- Keeps the front edge of a shut sliding door from being pushed outward, which would draw its latch. Two a door: 400 a year.
- Datum: the inner rear corner of the door's upright front tube, 20 mm square, steel.
- Cab wall: 3 mm sheet. With the door shut, its inner face lies 11 inward of the datum, and its edge is level with the tube's rear face. The sheet extends forward from there.
- The door opens to the rear, and the hook must enter by itself as it shuts.
- Load: 500 N outward on each hook.
- It must not rattle much or scrape in normal use.

The hook has to reach round the sheet's edge and forward behind it. A flat profile does that without bending, laser-cut from 6 mm S235 and welded to the tube's rear face on an 18 mm foot.

The arm passes 2 behind the sheet's edge. The tongue then runs 22 forward, its face 1 clear of the sheet, so it touches only when someone pushes. Its last 10 mm are bevelled by 6, which leads it in if the door hangs slightly out.

The tongue is 14 deep. With 500 N at the end of its full face, 14 from the arm, it bends by 7 N m: 36 MPa on 6 x 14 mm. The section could be smaller, but a broad foot and arm are easier to hold and weld.

The model, in CadQuery:

```python
"""Door hook."""

import cadquery as cq

CAB_HALF = 635
DOOR_X = 646
DOOR_TUBE = 20
HOOK_T = 6
HOOK_REACH = 22
HOOK_PLAY = 1


def make_door_hook():
    tongue = CAB_HALF - HOOK_PLAY - DOOR_X
    # on the rear face of the door's front tube; as the door shuts it runs in behind the cab's side, so that a push from inside can't draw the bolt
    part = (
        cq.Workplane("XY")
        .polyline([
            (0, 0), (DOOR_TUBE - 2, 0), (DOOR_TUBE - 2, 8), (0, 20),
            (tongue - 14, 20), (tongue - 14, -HOOK_REACH), (tongue - 6, -HOOK_REACH),
            (tongue, 10 - HOOK_REACH), (tongue, 2), (0, 2),
        ])
        .close()
        .extrude(HOOK_T / 2, both=True)
    )
    part = part.edges("|Z").edges("<X").edges(">Y").fillet(8)
    part = part.edges("|Z").edges("<X").edges("<Y").fillet(3)
    return part


result = make_door_hook()
```
